The M16 locknut that clamps a rover's wheel hub on its axle is 24 mm across flats, smaller than the hub's 25 mm bore, so its force must be carried out to the hub; four wheels and 20 rovers make 80 a year. The hub is aluminium 7075 with a 34 mm recess, 10 mm deep, whose floor is the datum, and an 8 mm keyway cuts through that floor to 15.8 mm from the axis. Tightening to 100 N m gives about 31 kN, the axle's thread ends 27.5 mm above the floor, the nut is 19.6 mm high, and the place is damp and dusty at times.

The nut presses at a mean radius of about 10 mm and the hub supports at about 14 mm, so this washer works in bending. A thickness of 6 mm is close to the most that the thread allows: 27.5 − 6 − 19.6 leaves 1.9 mm of thread past the nut.

Fully plastic bending of the ring needs 31,000 × 4 / 2π = 19,700 N mm over 6² / 4 × 7.5 mm³, or 290 MPa. Bright C45 yields at about 370 MPa. At 3 mm the figure would be four times as high and the washer would dish into the bore.

The outside is 32 mm, 1 mm clear of the recess all round. Less the chamfers and the keyway, about 240 mm² bears on the hub, at 130 MPa, which 7075 carries.

The bore is 17 mm, to pass the thread. The ring is turned from bright bar with 0.5 mm chamfers on every edge, then zinc plated against damp.

CAD program (build123d, mm):

```python
"""Hub washer."""

from build123d import *

HUB_WASHER_D, HUB_WASHER_BORE, HUB_WASHER_T = 32, 17, 6


def outline(points, plane=Plane.XY, edge=fillet):
    """A polygon; a third number rounds (or chamfers) that corner."""
    with BuildSketch() as flat:
        with BuildLine():
            Polyline(*[p[:2] for p in points], close=True)
        make_face()
        for p in points:
            if len(p) > 2:
                edge(flat.vertices().sort_by_distance((p[0], p[1], 0))[0], p[2])
    return plane * flat.sketch


def turned(*rows, mode=Mode.ADD):
    """Revolves a section about z. Rows: diameter, z and, if it has one, the corner's chamfer."""
    revolve(outline([(row[0] / 2, *row[1:]) for row in rows], Plane.XZ, chamfer), Axis.Z, mode=mode)


inside = HUB_WASHER_BORE
outside = HUB_WASHER_D
length = HUB_WASHER_T
edge = 0.5

with BuildPart() as bush:
    turned((inside, 0, edge), (outside, 0, edge), (outside, length, edge), (inside, length, edge))

result = bush.part
```
